- Rear half of a dark sleeve round a robot's upper arm, just above the elbow.
- Datum: the shoulder's centre, arm hanging; x sideways, y back, z up.
- The arm inside is a milled channel, ±29 wide. Its outer side, +x on the left arm and -x on the right, steps out to 32 from z = -216 down, and to 37 from z = -237 down; one sleeve fits both arms. Its back face is at y = 22 near z = -215 and has M3 threads there at x = ±12. Toward z = -162 it widens to y = 28.
- Above, at z = -162, a white cover ends, ±45 wide and 44 back.
- Below, the elbow's cheeks turn about x at y = -20, z = -284, with a radius of 38.
- The front half meets this one at y = 3.
- No load but a visitor's hand. 200 a year, without moulds.

This sleeve has to lead the eye from the wide white cover down to the slim elbow. It starts 0.6 mm below that cover, 44 mm to each side and 43 back, and tapers to 37 and 30 at z = -232. The lower end stays 14 mm above the elbow's turning cheeks.

A half sleeve open at both ends needs no tool when it is printed, so ABS with a 2.4 mm wall does the job, sanded and painted dark.

Near the lower end the skin stands clear of the arm's back face. Two bosses of 9.6 diameter bridge that gap at x = ±12 and rest on the arm. Each M3 head sits 3 mm off the arm's face, at the bottom of a 6.5 mm hole, so nothing stands out for a sleeve or finger to catch.

The part in FreeCAD (millimetres):

```python
"""Back elbow shroud."""

import math
import FreeCAD as App
import Part
from FreeCAD import Vector

CLEAR = 3.4  # ISO 273, medium
SINK = 6.5
Y = Vector(0, 1, 0)
WALL, SEAM, BOSS_D = 2.4, 0.6, 9.6
UPPER_DEPTHS = (28, 22)
ARM_CUFF = -162
SHROUD_ROWS = ((-232, 37, -29, 30, 6), (-200, 39, -34, 36, 4), (ARM_CUFF - SEAM, 44, -42, 43, 2.7))
SPLIT = 3
GRIP = 3
REACH = 70


def spline(points, tangent):
    """A cubic curve through points at parameters 0, 1, 2...; it leaves along tangent and comes back against it."""
    last = len(points) - 1
    poles = [points[0], points[0] + tangent * (1 / 3), *points[1:-1], points[-1] + tangent * (1 / 3), points[-1]]
    # Relax the inner poles until the curve passes through every point
    for _ in range(60):
        for k in range(1, last):
            a = 1 / 4 if k == 1 else 1 / 6
            c = 1 / 4 if k == last - 1 else 1 / 6
            poles[k + 1] = (points[k] - poles[k] * a - poles[k + 2] * c) * (1 / (1 - a - c))
    curve = Part.BSplineCurve()
    curve.buildFromPolesMultsKnots(poles, [4] + [1] * (last - 1) + [4], [float(k) for k in range(last + 1)], False, 3)
    return curve.toShape()


def section(z, half, front, back, n):
    """A superellipse across z, as a front and a back curve."""
    edges, mid = [], (front + back) / 2
    for depth in (back - mid, front - mid):
        fine = []
        for k in range(401):
            t = k * math.pi / 400
            x = half * math.copysign(abs(math.cos(t)) ** (2 / n), math.cos(t))
            y = mid + depth * (abs(math.sin(t)) ** (2 / n) if 0 < k < 400 else 0)
            fine.append(Vector(x, y, z))
        run = [0]
        for a, b in zip(fine, fine[1:]):
            run.append(run[-1] + (b - a).Length)
        points = [fine[0]]
        for k in range(1, 12):
            s = run[-1] * k / 12
            i = max(j for j in range(400) if run[j] <= s)
            points.append(fine[i] + (fine[i + 1] - fine[i]) * ((s - run[i]) / (run[i + 1] - run[i])))
        points.append(fine[-1])
        edges.append(spline(points, Y * math.copysign(run[-1] / 12, depth)))
    return Part.Wire(edges)


def even(rows):
    """Rows at even steps, on curves that pass through the given ones and never overshoot them."""
    steps = [math.hypot(b[0] - a[0], max(abs(v - u) for u, v in zip(a[1:4], b[1:4]))) for a, b in zip(rows, rows[1:])]
    rates = [[(v - u) / h for u, v in zip(a, b)] for a, b, h in zip(rows, rows[1:], steps)]
    slopes = [rates[0], *([2 * p * q / (p + q) if p * q > 0 else 0 for p, q in zip(a, b)] for a, b in zip(rates, rates[1:])), rates[-1]]
    out, count = [], min(max(round(sum(steps) / 10), 8), 32)
    for i in range(count):
        s, k = i * sum(steps) / (count - 1), 0
        while k < len(steps) - 1 and s > steps[k]:
            s, k = s - steps[k], k + 1
        t, h = s / steps[k], steps[k]
        out.append([(1 + 2 * t) * (1 - t) ** 2 * a + t * (1 - t) ** 2 * h * p + t * t * (3 - 2 * t) * b + t * t * (t - 1) * h * q
                    for a, b, p, q in zip(rows[k], rows[k + 1], slopes[k], slopes[k + 1])])
    return out


def skin(rows, wall=0.0):
    """A smooth solid through rows; with wall, the room inside it, run out past both open ends."""
    rows = list(rows)
    if wall:
        near = [(rows[max(k - 1, 0)], rows[min(k + 1, len(rows) - 1)]) for k in range(len(rows))]
        rows = [(r[0], *(r[i] + way * wall * math.hypot(1, (b[i] - a[i]) / (b[0] - a[0])) for i, way in ((1, -1), (2, 1), (3, -1))), r[4])
                for r, (a, b) in zip(rows, near)]
        rows[0] = (rows[0][0] - 0.2, *rows[0][1:])
        rows[-1] = (rows[-1][0] + 0.2, *rows[-1][1:])
    return Part.makeLoft([section(*r) for r in even(rows)], True, False, False, 8)


# The back half of the sleeve
shroud = skin(SHROUD_ROWS).cut(skin(SHROUD_ROWS, WALL))
low = SPLIT + SEAM / 2
shroud = shroud.common(Part.makeBox(200, 90 - low, 200, Vector(-100, low, -300)))

# Screw bosses from the link's face out into the cover's wall, with their sunk holes
points = [Vector(x, UPPER_DEPTHS[1], -215) for x in (-12, 12)]
room = skin(SHROUD_ROWS, WALL / 2)
bosses = [Part.makeCylinder(BOSS_D / 2, REACH, p, Y).common(room) for p in points]
shroud = shroud.fuse(bosses)
for p in points:
    shroud = shroud.cut(Part.makeCylinder(CLEAR / 2, GRIP + 1, p, Y))
    shroud = shroud.cut(Part.makeCylinder(SINK / 2, REACH, p + Y * GRIP, Y))

result = shroud
Part.show(result)
```
